Background: a crossed roller bearing carries a robot's whole leg at its vertical hip axis. This part holds the bearing's outer ring under a nylon shell.

Requirements, with heights up from the bearing's underside:
- Bearing: 41 mm outside, 8 mm high. Its outer ring is split and must always be pressed shut lengthwise.
- A flat ring closes the bearing from below, up to 55 mm across, with eight M3 screws on a 48 mm circle that go on up into the shell.
- The shell's flat seat is at 10 mm, inside a register 55.6 mm across and 3 mm deep. The part must be able to shift there, to follow the servo's shaft.
- A hub 31 mm across turns inside, above the bearing. The bearing's inner ring turns too.
- Peak tilting moment: 26 N m.
- Four pieces a year.

The split ring decides this part. The seat is 7.8 mm deep for an 8 mm bearing, so a ring of full height stands 0.2 mm proud and the closing plate bears on it first. But bearing rings of this size may be up to 0.12 mm under their nominal height. In a 7.9 mm seat such a ring would lie 0.02 mm below the rim, where the plate doesn't press it shut; the 7.8 mm seat leaves even that ring 0.08 mm proud. That depth is held to 0.02 mm. I turn rim, seat and shoulder in one set-up from aluminium 6061-T6, because a second chucking would add its own error to the depth.

The seat is 41.01 mm across, a sliding fit for the bearing. Above it a 2 mm shoulder runs in to a 35 mm bore, which holds the outer ring and leaves 2 mm round the turning hub.

The outside is 55 mm, which leaves 0.3 mm each way in the register; the play round the M3 screws lets the part use 0.2 mm of it. Eight 3.4 mm holes on the 48 mm circle leave 1.8 mm of metal on both sides. At 26 N m the most loaded screw takes 4 × 26 / (8 × 0.048) = 270 N.

CAD program (FreeCAD, mm):

```python
"""Yaw housing. The bearing's underside lies on z = 0. The seat is a little shallow, so that the retainer presses the split ring shut"""

import math
import FreeCAD as App
import Part
from FreeCAD import Vector

CLEAR = {2: 2.4, 2.5: 2.9, 3: 3.4, 4: 4.5, 5: 5.5}
LEAD_IN = 0.5
SLIP = 0.01
YAW_OD = 41
YAW_B = 8
OUTER_SHOULDER = 35
RETAINER_D = 55
RETAINER_PCD = 48
RING_NIP = 0.2  # a ring may be up to 0.12 under its nominal height
HOUSING_H = 10


def circle_of(diameter, count, start=0):
    turns = [math.radians(start + 360 * k / count) for k in range(count)]
    return [(diameter / 2 * math.cos(a), diameter / 2 * math.sin(a)) for a in turns]


RETAINER_HOLES = circle_of(RETAINER_PCD, 8, 22.5)


def turned(points):
    """Revolves a section of (radius, z) about z."""
    section = Part.makePolygon([Vector(x, 0, z) for x, z in points + points[:1]])
    return Part.Face(section).revolve(Vector(0, 0, 0), Vector(0, 0, 1), 360)


r, seat, shoulder, c = RETAINER_D / 2, (YAW_OD + SLIP) / 2, OUTER_SHOULDER / 2, LEAD_IN
housing = turned([(seat + c, RING_NIP), (r, RING_NIP), (r, HOUSING_H - c), (r - c, HOUSING_H), (shoulder, HOUSING_H), (shoulder, YAW_B), (seat, YAW_B), (seat, RING_NIP + c)])
housing = housing.cut([Part.makeCylinder(CLEAR[3] / 2, HOUSING_H, Vector(x, y, 0)) for x, y in RETAINER_HOLES])

result = housing
Part.show(result)
```
